- The wheel takes a servo motor's drive and passes it to a small pinion on its own axis.
- Heights are from the wheel's lower face, in mm.
- Driving pinion at 8.6 centres: 9 teeth, module 0.3, 20°, profile shift +0.6, tip Ø3.58, from −0.2 to 1.1.
- Carried pinion: 11 teeth, module 0.3, shift +0.8, tip Ø4.28. Its lower end is ground down to Ø3.8 over 1.0, teeth and all, and enters from above.
- Reduction at least 5.4:1.
- Room: radius 7.95, but 7.7 from 0.7 up on one side, where a bearing's boss is cut back for the wheel; a floor at −0.2; another gear passes over it at 1.3.
- 3,770 rpm; 0.17 N·m at stall. Greased.
- 3,000 a year.

Nine teeth on the driver and 5.4:1 ask for 49 here. To mesh at 8.6 mm the wheel takes a profile shift of −0.92, and its Ø14.75 tip leaves 0.57 mm to the wall and 0.32 mm to the bearing's boss. With a floor below and a gear above, 1 mm of face is what fits with safe gaps.

The wheel is separate from its pinion because a hob cutting the pinion would run into it. The joint uses the pinion's own teeth: the hole is broached to their form. It is 0.02 mm tight on the ground tips, which centre the wheel. The flanks have 0.02 mm of room for distortion in hardening, filled with retaining compound. A 120° countersink, Ø4.0 at the mouth, leads the stub in.

The steel is 16MnCr5: turned, broached and hobbed while soft, then case-hardened and ground flat.

The model, in FreeCAD:

```python
"""First wheel."""

import math
import FreeCAD as App
import Part
from FreeCAD import Vector

DECK_Z = 26
END_PLAY = 0.15


class Gear:
    def __init__(self, module, teeth, shift, tip, thinning, z, width):
        self.module, self.teeth, self.shift, self.tip = module, teeth, shift, tip
        self.thinning, self.z, self.width = thinning, z, width


PRESSURE_ANGLE = 20
FIRST_WHEEL = Gear(0.3, 49, -0.92, 14.75, 0.02, 23, 1)
FIRST_PINION = Gear(0.3, 11, 0.8, 4.28, 0.02, FIRST_WHEEL.z, DECK_Z - END_PLAY - FIRST_WHEEL.z)


class Stub:
    def __init__(self, d, pilot, length):
        self.d, self.pilot, self.length = d, pilot, length


FIRST_STUB = Stub(3.8, 3.1, FIRST_WHEEL.width)
STUB_PRESS, FLANK_PLAY = 0.02, 0.02  # the ground tips centre the wheel; the flanks have room for the quench, which retaining compound fills
MOUTH_OVER, MOUTH_ANGLE = 0.2, 120  # the hole is countersunk wider than the stub


def root_d(gear):
    return gear.module * (gear.teeth - 2.5 + 2 * gear.shift)


def base_r(gear):
    return gear.module * gear.teeth / 2 * math.cos(math.radians(PRESSURE_ANGLE))


def on_flank(gear, r, side):
    """The point at that radius on one side of the tooth on +x. Under the base circle the flank is radial."""
    alpha, roll = math.radians(PRESSURE_ANGLE), math.acos(min(base_r(gear) / r, 1))
    half = (math.pi / 2 + 2 * gear.shift * math.tan(alpha) - gear.thinning / gear.module) / gear.teeth + math.tan(alpha) - alpha - math.tan(roll) + roll
    return Vector(r * math.cos(half), side * r * math.sin(half), 0)


def gear_outline(gear, root_r):
    """Involute teeth, one of them on +x."""
    base, tip_r = base_r(gear), gear.tip / 2
    radii = [base + (tip_r - base) * (k / 5) ** 2 for k in range(6)]
    rise = [on_flank(gear, r, -1) for r in radii]
    fall = [on_flank(gear, r, 1) for r in reversed(radii)]
    foot_in, foot_out = on_flank(gear, root_r, -1), on_flank(gear, root_r, 1)

    # the root arc runs to the foot of the next tooth
    pitch = 2 * math.pi / gear.teeth
    root_mid = Vector(root_r * math.cos(pitch / 2), root_r * math.sin(pitch / 2), 0)
    next_angle = pitch + math.atan2(foot_in.y, foot_in.x)
    next_foot = Vector(root_r * math.cos(next_angle), root_r * math.sin(next_angle), 0)

    rise_curve, fall_curve = Part.BSplineCurve(), Part.BSplineCurve()
    rise_curve.interpolate(rise)
    fall_curve.interpolate(fall)
    tooth = [
        Part.LineSegment(foot_in, rise[0]).toShape(),
        rise_curve.toShape(),
        Part.Arc(rise[-1], Vector(tip_r, 0, 0), fall[0]).toShape(),
        fall_curve.toShape(),
        Part.LineSegment(fall[-1], foot_out).toShape(),
        Part.Arc(foot_out, root_mid, next_foot).toShape(),
    ]
    edges = []
    for k in range(gear.teeth):
        edges += [e.rotated(Vector(0, 0, 0), Vector(0, 0, 1), 360 * k / gear.teeth) for e in tooth]
    return Part.Face(Part.Wire(edges))


def broach_teeth(pinion, stub):
    """The pinion's own teeth, free on their flanks and tight on their tips."""
    return Gear(pinion.module, pinion.teeth, pinion.shift, stub.d - STUB_PRESS, pinion.thinning - 2 * FLANK_PLAY, pinion.z, pinion.width)


def splined_hole(pinion, stub):
    return gear_outline(broach_teeth(pinion, stub), max(root_d(pinion), stub.pilot) / 2)


wheel = FIRST_WHEEL
hole = splined_hole(FIRST_PINION, FIRST_STUB)
stub = FIRST_STUB

mouth_r = (stub.d + MOUTH_OVER) / 2
mouth_depth = mouth_r / math.tan(math.radians(MOUTH_ANGLE / 2))

part = gear_outline(wheel, root_d(wheel) / 2).extrude(Vector(0, 0, wheel.width))
part = part.cut(hole.extrude(Vector(0, 0, wheel.width)))
part = part.cut(Part.makeCone(0, mouth_r, mouth_depth, Vector(0, 0, wheel.width - mouth_depth)))

result = part
Part.show(result)
```
